The main diaphragm of a pilot-operated gas valve carries a stem in its middle. The stem clamps the stack and forms the pilot seat. Heights are from the diaphragm's underside, up positive.

- Metal disc holder: 5.1 mm bore, lower face at -1.5. Under it lies a rubber disc, 2 thick with a 7 mm bore, to be squeezed 10 to 15%.
- Metal cup above: 5.1 mm bore, floor at +2.0. An M5 lock nut, 6.2 high, stands on it. The stem is held from below meanwhile.
- Core with a flat rubber tip: face at +10.0 when shut, pressed in by 0.2.
- Valve orifice: 16 mm, rim at -3.2, edge chamfered 0.3. The stack lifts 2.5 mm, and at least 65 mm² must then be free.
- The bleed into the upper room has a 0.8 mm bore; the pilot needs at least twice its area.
- At 9 bar, gas may hold the tip down with 3 N at most.
- Dry nitrogen or air; 1,500 a year.

The pilot seat comes first. A rim of 1.8 mm diameter holds the tip with 2.5 mm² × 0.9 MPa = 2.3 N. The 1.5 mm bore through it has 3.5 times the bleed's area. The rim stands at +10.2, so it sinks 0.2 into the rubber.

A 7 mm shoulder, 1.75 long, lands on the holder. It fixes the rubber's squeeze at 12.5% however hard the nut is tightened. The 14 mm head backs the disc to within 1 mm of the orifice's wall.

That head still lies close to the orifice when the valve is open. With a square edge only about 59 mm² would be free, so its lower edge has a 1.5 mm chamfer, which leaves about 100 mm².

A slot 1.2 wide and deep takes the screwdriver. The stem is turned from 316L bar, which needs no plating in the gas, and drilled from both ends.

CAD program (build123d, mm):

```python
"""Pilot stem."""

from build123d import *

M5 = (5, 0.8, 4.2)
DISC_BORE = 7
DISC_GRIP = 1.75
STEM_HEAD_D = 14
STEM_HEAD_H = 2
DRIVER_SLOT = 1.2
HOLDER_T = 1.5
CUP_FLOOR = 2
NOZZLE_Z = 10.2
NOZZLE_D = 1.8
PILOT_D = 1.5
CUT = Mode.SUBTRACT


def turned(*outline, mode=Mode.ADD, on=Plane.XY):
    """Revolves an outline of (diameter, height) about the plane's normal."""
    with BuildSketch(Plane(on.origin, on.x_dir, -on.y_dir)) as section:
        Polygon(*[(d / 2, z) for d, z in outline], align=None)
    revolve(section.sketch, Axis(on.origin, on.z_dir), mode=mode)


def rod(d, low, high, mode=Mode.ADD, on=Plane.XY):
    turned((0, low), (d, low), (d, high), (0, high), mode=mode, on=on)


def root(thread):
    return round(thread[0] - 1.55 * thread[1], 1)


def relief(thread):
    return round(1.6 * thread[1], 1)


def stud(thread, shoulder, tip, nose=None):
    """A male thread, with a relief at its shoulder and a chamfer at its tip."""
    d, core, way = thread[0], root(thread), 1 if tip > shoulder else -1
    first, last = shoulder + way * relief(thread), tip - way * (d - (nose or core)) / 2
    turned((0, shoulder), (core, shoulder), (core, first), (d, first), (d, last), (nose or core, tip), (0, tip))


def rims(d, *heights):
    """The round edges of that diameter at those heights."""
    circles = edges().filter_by(GeomType.CIRCLE)
    return [e for e in circles if abs(2 * e.radius - d) < 1e-3 and any(abs(e.arc_center.Z - z) < 1e-3 for z in heights)]


head = -HOLDER_T - DISC_GRIP  # the head squeezes the seat disc, and backs it to 1 inside the orifice
with BuildPart() as p:
    rod(STEM_HEAD_D, head - STEM_HEAD_H, head)
    chamfer(rims(STEM_HEAD_D, head - STEM_HEAD_H), STEM_HEAD_H - 0.5)
    rod(DISC_BORE, head, -HOLDER_T)
    rod(M5[0], head, CUP_FLOOR - 0.4)
    stud(M5, CUP_FLOOR - 0.4, NOZZLE_Z - 1)
    turned((0, NOZZLE_Z - 1), (NOZZLE_D + 1, NOZZLE_Z - 1), (NOZZLE_D, NOZZLE_Z), (0, NOZZLE_Z))
    Hole(PILOT_D / 2)
    with Locations((0, 0, head - STEM_HEAD_H)):
        Box(DRIVER_SLOT, STEM_HEAD_D, 2 * DRIVER_SLOT, mode=CUT)

result = p.part
```
